- Leads a probe card by one edge from the operator's hand to the rail that holds it. One is used at each side.
- Datum: card's centreline (x), needles' axis (y, operator at −y), underside of the carrier plate (z = 0).
- Card: 114.3 wide, 1.6 thick, underside at z = −6. Its front end widens to 124 and stops at y = −180. Put in backwards, that end must not enter.
- The rail's ledge goes on from y = −70. It starts at z = −6.7 and climbs to z = −6 by y = −60, to lead the card in.
- The carrier has Ø3.4 holes for screws from above at x = ±64, y = −146 and −102.
- A wafer on its chuck passes beneath at z = −10.7.
- Load: a light card and a push by hand.
- Dark enclosure, no stray reflections.
- 200 a year.

This is a small step-shaped bar, so it is milled from 6061 flat bar, tapped in a jig and anodised black against reflections.

It runs from y = −175 to −73, which is 102 mm and nearly fills the gap between the card's shoulders and the next rail. The carrier plate forms the roof, so only a wall and a ledge are needed. The wall stands at x = 57.5, 0.35 mm from the card's edge. The ledge is 1.5 mm thick and reaches in to x = 51, so it holds 6 mm of the card. Its underside at −7.5 clears the passing wafer by 3.2 mm.

Over the last 15 mm the wall flares by 3 mm, to catch a card held crooked. The mouth is then 2 × 60.5 = 121 mm wide, still too narrow for the 124 mm end.

Both ends are flared and the holes lie evenly about the middle. So one part, turned half round, serves both sides.

The model, in FreeCAD:

```python
"""Card guide, as it lies at +x. Carries a rail's ledge forward to the operator; with the carrier as its roof, the mouth is 6 high and 121 wide.

x and z are the brief's; y = 0 is the guide's middle, which lies at the brief's y = -124."""

import FreeCAD as App
import Part
from FreeCAD import Vector

DOWN = Vector(0, 0, -1)


def span(size, middle=0):
    return (middle - size / 2, middle + size / 2)


CARD_W = 114.3
CARD_DROP = 6
CARD_RAIL_X = 64
CARD_RAIL_XS = (51, 70)
CARD_LEDGE = 1.5
CARD_EDGE = CARD_W / 2 + 0.35
CARD_GUIDE_L = 102
CARD_GUIDE_SCREWS = span(44)
CARD_GUIDE_FLARE = (15, 3)


def block(xs, ys, zs):
    """A box between limits."""
    return Part.makeBox(xs[1] - xs[0], ys[1] - ys[0], zs[1] - zs[0], Vector(xs[0], ys[0], zs[0]))


def holes(d, points, way, depth):
    return [Part.makeCylinder(d / 2, depth, p, way) for p in points]


def prism(outline, length, z=0):
    points = [Vector(x, y, z) for x, y in outline]
    face = Part.Face(Part.makePolygon(points + points[:1]))
    return face.extrude(Vector(0, 0, length))


(run, flare), end = CARD_GUIDE_FLARE, CARD_GUIDE_L / 2
mouth = [(CARD_EDGE, end - run), (CARD_EDGE + flare, end), (0, end)]
guide = block(CARD_RAIL_XS, span(CARD_GUIDE_L), (-CARD_DROP - CARD_LEDGE, 0))
guide = guide.cut(prism(mouth + [(x, -y) for x, y in mouth[::-1]], CARD_DROP, -CARD_DROP))
guide = guide.cut(holes(3, [Vector(CARD_RAIL_X, y, 0) for y in CARD_GUIDE_SCREWS], DOWN, 2 * CARD_DROP))

result = guide.removeSplitter()
Part.show(result)
```
